Four small wheels carry a dancing toy robot sideways over a smooth floor, 400,000 a year. Each turns on a fixed 2 mm steel axle between two ribs 10.3 mm apart; the datum is the axle's middle, with y along the axle toward the end of the boot. The sole's underside lies 4.3 mm below the axle and its edge 20.6 mm to the side, and it should stay off the floor until the boot has tipped by 13°. On two of the four, a pawl 2.2 mm wide, from y = −2.6 to −0.4, drops to a radius of 4.1 mm and must stop the wheel one way. All four should be alike, with their treads as near the boot's end as they can be, for stability. A press on the toy puts 28 N on each.

Tipping sets the diameter. At 13° the sole's edge lies 4.3 × cos 13° + 20.6 × sin 13° = 8.8 mm below the axle, so the radius is 9 mm.

The hub is 10 mm long and fills the space between the ribs with 0.3 mm of play. With a 2.2 mm bore it carries 28 / (2 × 10) = 1.4 MPa on the axle on average, and more at the tread's end. The tread is 4.5 mm wide over its bevels and lies at the end of the hub toward the boot's end. A 1.5 mm web joins it to the hub.

On the other side of the web is a ratchet of 12 saw teeth, 3 mm wide and between 4 and 5 mm in radius, so the pawl reaches their roots. Every wheel has it, and one mould serves all four places.

Acetal runs on steel with little friction and wear. It is injection moulded, and the gate sits on a small lug beside the hub, 0.7 mm below its end face.

The part in FreeCAD (millimetres):

```python
"""Wheel. Runs on its axle, with its tread toward the end of the boot; the ratchet is for the pawl at the heel."""

import math
import FreeCAD as App
import Part
from FreeCAD import Vector

PLAY = 0.2  # between a moulding and what moves on it
DRAFT = 1
WHEEL_D = 18
WHEEL_W = 4.5
WHEEL_HUB_L = 10
WHEEL_GATE_X = 2.7
AXLE_D = 2
RATCHET_R = (4, 5)
RATCHET_TEETH = 12
RATCHET_PHASE = 22
RATCHET_W = 3
GATE_SINK = 0.7


def polar(radius, angle):
    return radius * math.cos(math.radians(angle)), radius * math.sin(math.radians(angle))


def peg(at, a, b, d, draft=0):
    """A round feature along y: d across at a, and wider by its draft toward b."""
    base, direction = Vector(at[0], a, at[1]), Vector(0, b - a, 0)
    if not draft:
        return Part.makeCylinder(d / 2, abs(b - a), base, direction)
    return Part.makeCone(d / 2, d / 2 + abs(b - a) * math.tan(math.radians(draft)), abs(b - a), base, direction)


def turned(profile):
    """A profile of (radius, place along y) revolved about the y axis."""
    points = [Vector(-r, h, 0) for r, h in profile]
    face = Part.Face(Part.makePolygon(points + points[:1]))
    return face.revolve(Vector(0, 0, 0), Vector(0, 1, 0), 360)


end, rim, bore = WHEEL_HUB_L / 2, WHEEL_D / 2, (AXLE_D + PLAY) / 2
back = end - 0.3
front = back - WHEEL_W

wheel = turned([(0, end), (2.1, end), (2.2, front + 1.5), (rim - 1.5, front + 1.5), (rim - 1.4, back), (rim - 0.6, back), (rim, back - 1.5), (rim, front + 1.5), (rim - 0.6, front),
                (2.2, front), (2.1, -end), (0, -end)])
gate = peg((WHEEL_GATE_X, 0), end - GATE_SINK, front + 1, 1.8, DRAFT)  # takes the gate, below the hub's face

corners = [polar(r, RATCHET_PHASE + k * 360 / RATCHET_TEETH) for k in range(RATCHET_TEETH) for r in RATCHET_R[::-1]]
points = [Vector(x, front, z) for x, z in corners]
ratchet = Part.Face(Part.makePolygon(points + points[:1])).extrude(Vector(0, -RATCHET_W, 0))

wheel = wheel.fuse(gate).fuse(ratchet).removeSplitter()
wheel = wheel.cut(turned([(0, -end), (bore + 0.2, -end), (bore, 0.3 - end), (bore, end), (0, end)]))

result = wheel.removeSplitter()
Part.show(result)
```
